We need 1350 planet gears a year for the first stage of a robot's shoulder reducer, where each meshes with an 18-tooth sun and a 72-tooth ring, module 1 and 20 degrees, at 22.5 mm from the sun's axis. It turns at about 1070 rpm on a drawn cup needle bearing, 12 x 16 x 10 mm, between a 24 mm washer and a 19 mm pin head that stand 12.2 mm apart, in grease, with up to 0.8 kN on each mesh. The mating teeth are thinned by 0.016 mm each, position errors can take up 0.025 mm of the play in a mesh, and as little play as possible should be left; the shop cannot grind teeth.

The centre distance gives the tooth count: 2 × 22.5 − 18 = 27, which also fits the ring, as 18 + 2 × 27 = 72.

With no tooth grinding, the flanks must stay as they are cut. I hob the gear to size in 16MnCr5 and plasma nitride it, which hardens the skin without a quench that would distort it. Only the bore is ground afterwards, with the gear held by its pitch line so that bore and teeth run true.

Each tooth is thinned by 0.016 mm. With the mating tooth that makes 0.032 mm of play, just over the 0.025 mm that errors can use up.

The gear is 12 mm wide, which leaves 0.2 mm of end play and covers the 10 mm bearing. The 15.97 mm bore grips the bearing's cup, with 4.3 mm of steel left under the teeth. Chamfers of 1 mm on the tips lead the teeth into mesh at assembly.

CAD program (FreeCAD, mm):

```python
"""Input planet."""

import math
import FreeCAD as App
import Part
from FreeCAD import Vector

EDGE, LEAD = 0.5, 1  # broken edges, lead-ins
BACKLASH = 0.016
IN_MODULE = 1
IN_PLANET = 27
IN_FACE = 12
NEEDLE = (12, 16, 10)  # HK1210
PLANET_BORE = NEEDLE[1] - 0.03


def polar(radius, angle):
    return Vector(radius * math.cos(math.radians(angle)), radius * math.sin(math.radians(angle)), 0)


def spaced(count, start=0):
    return [start + 360 * i / count for i in range(count)]


def half_section(*corners):
    """The section of a turned piece, from its corners: (diameter, z), or (diameter, z, chamfer)."""
    points = [Vector(corner[0] / 2, 0, corner[1]) for corner in corners]
    outline = []
    for i, (corner, point) in enumerate(zip(corners, points)):
        neighbours = points[i - 1], points[(i + 1) % len(points)]
        outline += [point + (n - point).normalize() * corner[2] for n in neighbours] if corner[2:] else [point]
    return Part.Face(Part.makePolygon(outline + outline[:1]))


def flank(module, teeth, radius, thinner):
    """Angle from the middle of a tooth gap to its involute flank."""
    involute = lambda angle: math.tan(angle) - angle
    pressure = math.radians(20)
    base = module * teeth / 2 * math.cos(pressure)
    gap = (math.pi / 2 + thinner / module) / teeth - involute(pressure) + involute(math.acos(min(base / radius, 1)))
    return math.degrees(gap)


def gear_outline(module, teeth):
    """Spur teeth of 20 degrees, with a gap on +x; a flank is two arcs."""
    pitch = module * teeth / 2
    root, base, tip = pitch - 1.25 * module, pitch * math.cos(math.radians(20)), pitch + module
    side = [(r, flank(module, teeth, r, BACKLASH)) for r in [base + share * (tip - base) for share in (0, 0.1, 0.3, 0.6, 1)]]
    step, arcs = 360 / teeth, []
    for at in spaced(teeth):
        up, down = [polar(r, at + a) for r, a in side], [polar(r, at + step - a) for r, a in side[::-1]]
        arcs += [(polar(base, at - side[0][1]), polar(root, at), up[0]), up[:3], up[2:], (up[-1], polar(tip, at + step / 2), down[0]), down[:3], down[2:]]
    return Part.Face(Part.Wire([Part.Arc(*arc).toShape() for arc in arcs]))


def hobbed(blank, module, teeth, face):
    """A turned blank with its teeth; the blank's chamfers lead them into mesh."""
    turned = blank.revolve(Vector(0, 0, 0), Vector(0, 0, 1), 360)
    return gear_outline(module, teeth).extrude(Vector(0, 0, face)).common(turned)


def planet_blank(module, teeth, face):
    # The blank stands LEAD proud of the tooth tips, so its chamfers run out past them
    outside = module * (teeth + 2) + 2 * LEAD
    return half_section((outside, 0, 2 * LEAD), (outside, face, 2 * LEAD), (PLANET_BORE, face, EDGE), (PLANET_BORE, 0, EDGE))


module = IN_MODULE
teeth = IN_PLANET
face = IN_FACE

result = hobbed(planet_blank(module, teeth, face), module, teeth, face)
Part.show(result)
```
